- Seat for a hydraulic power pack on the floor of a wind turbine's nacelle. The floor is 6 mm steel plate, too thin to hold the pack's screws by itself.
- Datum: centre of the pack, on the floor's upper face.
- The pack's base is 5 mm thick, 240 × 396 mm, with four 9 mm holes for M8 at x = ±100, y = ±185 mm.
- Room on the floor: x from -130 to 135 mm, y from -230 to 228 mm. Cables, air slots, a control box and the gearbox lie beyond.
- Load: 38 kg of pack and 10 litres of oil, about 460 N, with the vibration of a pump and a gearbox.
- Under a hood, but in damp air and occasional oil.
- 12 a year, one for each turbine.

The screws need more thread than the 6 mm floor offers, at four places that must match the pack.

- **Thickness 12 mm:** an M8 x 16 screw passes the 5 mm base and has 11 mm in the thread, more than its own diameter. Its tip stops 1 mm above the floor, so the floor needs no holes there.
- **One frame instead of four pads:** the holes are drilled in one piece, so their 200 × 370 mm spacing cannot shift as it is welded down.
- **Bars 28 mm wide:** each thread has 10 mm of steel to either side. The open middle, 172 × 342 mm, saves weight where there are no screws.

Outline and opening are laser cut from S355 plate, which welds readily to the floor. The threads are drilled and tapped, and the bearer is painted with the frame.

The part in CadQuery (millimetres):

```python
"""Pack bearer."""

import cadquery as cq

UNIT_LIFT, UNIT_BEARER_W = 12, 28
PACK_BOLTS = (200, 370)


def corners(w, h):
    return [(x * w / 2, y * h / 2) for x in (-1, 1) for y in (-1, 1)]


def make_unit_bearer(w, h):
    """A frame on the deck that gives four M8 screws their length of thread."""
    opening = (
        cq.Workplane("XY")
        .rect(w - UNIT_BEARER_W, h - UNIT_BEARER_W)
        .extrude(UNIT_LIFT)
        .edges("|Z")
        .fillet(UNIT_LIFT / 2)
    )
    return (
        cq.Workplane("XY")
        .rect(w + UNIT_BEARER_W, h + UNIT_BEARER_W)
        .extrude(UNIT_LIFT)
        .edges("|Z")
        .fillet(UNIT_BEARER_W / 2)
        .cut(opening)
        .pushPoints(corners(w, h))
        .circle(8 / 2)
        .cutThruAll()
    )


result = make_unit_bearer(*PACK_BOLTS)
```
